An air valve's box is open at the top and rear, and this part closes both. Datum: the middle of the box's top. The box is 240 mm wide over its flanges, 210 front to rear and 244 high, and stands on a shelf. Its front wall ends 0.5 below the top.

A riser tube, 150 outside with a 1.5 wall, is welded upright on the datum. Three 16 mm legs carrying a manifold are welded on at 102 from it. Together they weigh about 6 kg.

The side walls have M5 threads at 112.5 to left and right, 70 to front and rear. An M6 temperature probe goes in 80 left and 80 forward.

At the rear, a flap shuts a port of 170 wide by 156 high, centred 102.5 below the top, on a foam seal 10 wide. It presses with 28 N. Behind the box 25 mm are free. Make 120 a year, for damp air with peroxide.

Roof and rear wall are one piece of 3 mm stainless, laser-cut and bent once. Two pieces would need another sealed joint right beside the flap.

The roof's hole is 146, against the riser's bore of 147. The tube therefore stands on the rim and is butt-welded, with no socket to make. The 3 mm thickness gives this weld and the legs a firm base.

The rear wall is flat round its 170 × 156 port, so the foam seal lies evenly. It hangs 243.5 below the roof and stops 0.5 above the shelf, so the roof, not the wall's lower edge, decides the height. This slit, the 0.3 between the rear wall and the box's side walls, and the 0.5 between the roof and the box's front wall must be filled with silicone once the screws are tight, or air leaks past the shut flap.

The M5 screws get 6.6 mm holes. That allows the hood to shift by 0.8 mm, so that the rear wall can be set square to the flap before the screws are tightened. The probe's hole is the same size.

The model, in CadQuery:

```python
"""Valve hood."""

import cadquery as cq

CLEAR = {3: 3.4, 4: 4.5, 5: 5.5, 6: 6.6, 8: 9}  # ISO 273 clearance holes
SHEET = 2
PLATE = 3

SHELF_Z = 443
SHELF_TOP = SHELF_Z + PLATE
VALVE_X, VALVE_Y, VALVE_H, VALVE_RIM, VALVE_SCREW = 100, 105, 244, 20, (112.5, 70)
VALVE_TOP = SHELF_TOP + VALVE_H
SEAT_Z = 478
FLAP_BED = 2
SEAL_SQUEEZED = 14.5
SEAL_W = 10
SEAL_HALF = 95
SEAL_FROM = 9
SEAL_TO = 185
HOOD_Y = VALVE_Y + 0.3
FLAP_Z = SEAT_Z + SEAL_SQUEEZED - FLAP_BED
PORT = (2 * (SEAL_HALF - SEAL_W), SEAL_TO - SEAL_FROM - 2 * SEAL_W)
PORT_MID = (SEAL_TO + SEAL_FROM) / 2  # from the flap's axis
RISER_D = 150
RISER_WALL = 1.5

HOOD_SCREWS = [(sx * VALVE_SCREW[0], sy * VALVE_SCREW[1]) for sx in (1, -1) for sy in (1, -1)]
RETURN_PROBE = (-80, -80)

y, low, half = HOOD_Y, 0.5 - VALVE_H, VALVE_X + VALVE_RIM

# bent sheet, with an inside radius of its thickness
hood = (
    cq.Workplane("YZ")
    .moveTo(-y - SHEET, 0)
    .lineTo(y - PLATE, 0)
    .tangentArcPoint((y, -PLATE), relative=False)
    .lineTo(y, low)
    .lineTo(y + PLATE, low)
    .lineTo(y + PLATE, -PLATE)
    .tangentArcPoint((y - PLATE, PLATE), relative=False)
    .lineTo(-y - SHEET, PLATE)
    .close()
    .extrude(half, both=True)
)

# the riser stands on the rim of this hole
riser_hole = cq.Workplane("XY").circle(RISER_D / 2 - RISER_WALL - 0.5).extrude(4 * SHEET / 2, both=True)

# bypass port
port = (
    cq.Workplane("XY")
    .box(PORT[0], 12, PORT[1])
    .edges("|Y")
    .fillet(4)
    .translate((0, y, FLAP_Z + PORT_MID - VALVE_TOP))
)

screw_holes = (
    cq.Workplane("XY", origin=(0, 0, PLATE + 2))
    .pushPoints(HOOD_SCREWS + [RETURN_PROBE])
    .circle(CLEAR[6] / 2)
    .extrude(-12)
)

result = hood.cut(riser_hole).cut(port).cut(screw_holes)
```
